Six lithium cells lie side by side in a satellite's battery box. Two cradles, one towards each end of the cells, must keep them apart and stop them rattling at 53 g. So two are needed a year.

Datum is the centre of the row, x across the cells and y square to the row. The cells are 18.4 mm in diameter and 65 mm long, at a pitch of 21 mm. The box is 128.4 mm wide and 23.2 mm high inside, and closes with a flat lid. A sense lead 1 mm thick runs along the cells at (0, 4). Each cell weighs 46 g. The pack works from 5 to 45 °C, in vacuum, and the cells' cans are live, so the cradle must insulate.

A hard cradle would need close tolerances to stop rattle. A soft one takes up the differences itself, so this is silicone, which also insulates. It is laser cut from 4 mm sheet, which needs no mould for two pieces. Plain silicone won't do: in vacuum it gives off oils that settle on lenses and solar cells. So the sheet is a low-outgassing grade, which in the ASTM E595 test loses at most 1% of its mass, and at most 0.1% as matter that condenses. It looks like plain sheet, so the order asks for its test report. It also costs more, but two cradles take only 60 cm² of it.

The six holes are 17.8 mm, 0.6 mm under the cells' diameter, so they stretch and grip. At a pitch of 21 mm they leave webs of 3.2 mm, which the cells squeeze to 2.6 mm. The webs push back and would spread the row, so a jig must hold the cells at their pitch until the metal strips that connect them are welded on.

The outline is 128 x 23.6 mm. Empty, that is 0.4 mm narrower than the box and 0.4 mm too high for it, but the cells push it outwards. Beyond each end cell 2.6 mm of silicone must fit into 2.5 mm, so the pack goes in with a light push. Above and below each cell 2.9 mm must fit into 2.4 mm, so the lid squeezes the cradle by about 1 mm in all and holds the pack down.

A 3 mm hole passes the sense lead. At 4 mm from the row's centreline it lies where the gap between the two middle cells widens, and 0.8 mm of silicone remains on each side.

The part in CadQuery (millimetres):

```python
"""Cell holder. A soft cradle: it grips the cells, and the lid squeezes it."""

import cadquery as cq

PACK_PITCH = 21
LINK_W = 8
HOLDER = (128, 23.6, 4)  # cut from low-outgassing silicone sheet
HOLDER_HOLE = 17.8
SENSE_AT, SENSE_HOLE = (0, LINK_W / 2), 3  # the lead from the pack's middle to its protection

PACK = [(k - 2.5) * PACK_PITCH for k in range(6)]

holder = (
    cq.Workplane("XY")
    .box(*HOLDER, centered=(True, True, False))
    .edges("|Z")
    .fillet(1)
    .faces(">Z")
    .workplane(origin=(0, 0, 0))
    .pushPoints([(x, 0) for x in PACK])
    .hole(HOLDER_HOLE)
    .pushPoints([SENSE_AT])
    .hole(SENSE_HOLE)
)

result = holder
```
